- Outer half of a wheel for a 677 kg off-road carrier. The wheel is split at its mid-plane, so that a tyre with an inner tube goes on without a press.
- Datum: wheel axis and mid-plane, where the halves meet face to face. Six M8 bolts on a 186 mm circle join them.
- Hub: 58 mm pilot, four M12 bolts on a 98 mm circle.
- Tyre seat to the standard 3.00 B × 10 contour: 253.2 mm diameter, 5° taper, 76 mm between flanges, flanges 14 high.
- The tube's valve needs a 9 mm hole reachable from outside.
- Loads: 1.7 kN upright, or 3.3 kN when two wheels carry everything on rough ground, 0.93 kN sideways at the ground when turning, 320 N m of torque.
- Mud, stones. 120 a year.

A dished ring with a rolled edge at 120 a year calls for spinning: one mandrel forms it from a round blank, where a press would need a tool set. S355 in 3 mm takes the forming and resists dents better than plain mild steel.

The middle is a flat disc, so two halves bolt back to back and all ten bolts clamp flat metal. It has a 58.5 mm pilot hole, four 13 mm holes and six 9 mm holes. At 320 N m each hub bolt passes 320 ÷ (4 × 0.049) = 1.6 kN, which clamping friction can carry.

The six M8 bolts also hold the halves together against the tyre. At 2 bar, on the ring from 109 mm radius out to the tyre's widest point at 178 mm, that is 0.2 × π × (178² − 109²) = 12 kN, and whoever undoes all ten bolts to take the wheel off lets the halves fly apart. A plain disc would give no warning of that, so "LET AIR OUT BEFORE UNDOING M8 BOLTS" is engraved in its outer face, in 5 mm letters 0.2 mm deep. They run round at 72 mm radius, between the M12 heads, which reach out to 59 mm, and the M8 washers, which begin at 85 mm, so no bolt hides them.

From the disc the sheet turns outward in a cone to the tyre seat, whose outer end lies 38 mm from the mid-plane. The flange rises 14 mm to 281 mm diameter, and its lip rolls outward at 7.5 mm radius, which stiffens the edge and spares the tyre. The valve hole is halfway up the cone, where the stem points into the dish and is sheltered.

The model, in CadQuery:

```python
"""Outer rim."""

import math
import cadquery as cq


def sin(a):
    return math.sin(math.radians(a))


def cos(a):
    return math.cos(math.radians(a))


def tan(a):
    return math.tan(math.radians(a))


def ring_of(d, count, start=0):
    return [(d / 2 * cos(start + k * 360 / count), d / 2 * sin(start + k * 360 / count)) for k in range(count)]


SHEET = 3
CLEAR = {3: 3.4, 4: 4.5, 5: 5.5, 6: 6.6, 8: 9, 10: 11, 12: 13}  # clearance holes
RIM_PILOT, RIM_T, RIM_DISC_R = 58.5, SHEET, 109.2  # the wheel centres on a 58 pilot
RIM_D, RIM_W, RIM_TAPER, RIM_SEAT_W = 253.2, 76, 5, 15  # ETRTO 3.00 B x 10: the bead seats, and the width between the flanges
RIM_FLANGE_H, RIM_LIP, RIM_HEEL_R, RIM_LIP_R = 14, 10, 4.5, 7.5  # its B flange, with the lip rolled outward
RIM_BENDS = (2 * RIM_T, 2 * RIM_T, RIM_HEEL_R, RIM_LIP_R - RIM_T)
RIM_HEEL, RIM_CREST = (RIM_D / 2, RIM_W / 2), RIM_D / 2 + RIM_FLANGE_H
RIM_LINE = [(RIM_PILOT / 2, RIM_T / 2), (RIM_DISC_R, RIM_T / 2),  # middle of the sheet
            *[(RIM_HEEL[0] + z * tan(RIM_TAPER) - RIM_T / 2 / cos(RIM_TAPER), RIM_HEEL[1] + z) for z in (-RIM_SEAT_W, RIM_T / 2)],
            *[(RIM_CREST - RIM_T / 2, RIM_HEEL[1] + z) for z in (RIM_T / 2, RIM_LIP)]]
RIM_BOLTS, WHEEL_BOLTS = ring_of(186, 6, 30), ring_of(98, 4)
VALVE_AT, VALVE_HOLE = 240, 9
WARNING, WARNING_R = "LET AIR OUT BEFORE UNDOING M8 BOLTS", 72  # between the hub bolts' heads and the M8 bolts' washers
WARNING_SIZE, WARNING_DEEP = 7, 0.2  # capitals of this font size stand 5 high
FONT_ASCENT, FONT_LINE = 1901 / 2048, 2384 / 2048  # the font's ascent and line spacing, per unit of font size


def folded(line, thickness, radii):
    """The section of a folded sheet round its middle line, with the inner radius of each bend."""

    def aside(way):
        return cq.Vector(way.y, -way.x, 0) * (thickness / 2)

    points = [cq.Vector(x, y, 0) for x, y in line]
    start = points[0] + aside((points[1] - points[0]).normalized())
    section = cq.Workplane("XZ").moveTo(start.x, start.y)
    # out along one face of the sheet, and back along the other
    for path, bends in ((points, radii), (points[::-1], radii[::-1])):
        ways = [(b - a).normalized() for a, b in zip(path, path[1:])]
        for corner, radius, way, onward in zip(path[1:-1], bends, ways, ways[1:]):
            trim = (radius + thickness / 2) * math.tan(way.getAngle(onward) / 2)
            a = corner - way * trim + aside(way)
            b = corner + onward * trim + aside(onward)
            section = section.lineTo(a.x, a.y).tangentArcPoint((b.x, b.y), relative=False)
        for end in (path[-1] + aside(ways[-1]), path[-1] - aside(ways[-1])):
            section = section.lineTo(end.x, end.y)
    return section.close()


def pins(places, d, zs):
    """Upright cylinders between two heights."""
    return cq.Workplane("XY", origin=(0, 0, zs[0])).pushPoints(places).circle(d / 2).extrude(zs[1] - zs[0])


def valve_seat():
    """The middle of the rim's cone, facing into the dish."""
    (r0, z0), (r1, z1) = RIM_LINE[1:3]
    return cq.Plane(origin=((r0 + r1) / 2, 0, (z0 + z1) / 2), xDir=(0, 1, 0), normal=(z0 - z1, 0, r1 - r0))


def make_inner_rim():
    return (
        folded(RIM_LINE, RIM_T, RIM_BENDS)
        .revolve(360, (0, 0, 0), (0, 1, 0))
        .cut(pins(RIM_BOLTS, CLEAR[8], (0, RIM_T)))
        .cut(pins(WHEEL_BOLTS, CLEAR[12], (0, RIM_T)))
    )


def lettering(words):
    """Straight raised letters, starting at the origin with their baseline on the x axis."""
    return cq.Workplane("XY").text(
        words, WARNING_SIZE, WARNING_DEEP, combine=False, font="Arial", halign="left", valign="bottom"
    )


def warning():
    """The letters to engrave, set clockwise so that their tops point outward."""
    line = lettering(WARNING)
    # the line's full width, with the space before its first letter and after its last
    width = lettering(2 * WARNING).val().BoundingBox().xmax - line.val().BoundingBox().xmax
    baseline = WARNING_R + WARNING_SIZE * (FONT_LINE / 2 - FONT_ASCENT)
    letters = []
    for letter in line.solids().vals():
        middle = letter.BoundingBox().center.x
        turn = -math.degrees((middle - width / 2) / WARNING_R)
        # each run of smooth curves in the outline becomes one edge
        outline = cq.Workplane(obj=letter).faces(">Z").val().clean()
        face = (
            outline.translate(cq.Vector(-middle, baseline, RIM_T - WARNING_DEEP))
            .rotate(cq.Vector(0, 0, 0), cq.Vector(0, 0, 1), turn)
        )
        letters.append(cq.Solid.extrudeLinear(face, cq.Vector(0, 0, -WARNING_DEEP)))
    return cq.Workplane(obj=cq.Compound.makeCompound(letters))


valve_hole = (
    cq.Workplane(valve_seat())
    .circle(VALVE_HOLE / 2)
    .extrude(RIM_T, both=True)
    .rotate((0, 0, 0), (0, 0, 1), VALVE_AT)
)

rim = make_inner_rim().cut(valve_hole)
rim = rim.cut(warning())  # the tyre's pressure drives the halves apart

result = rim
```
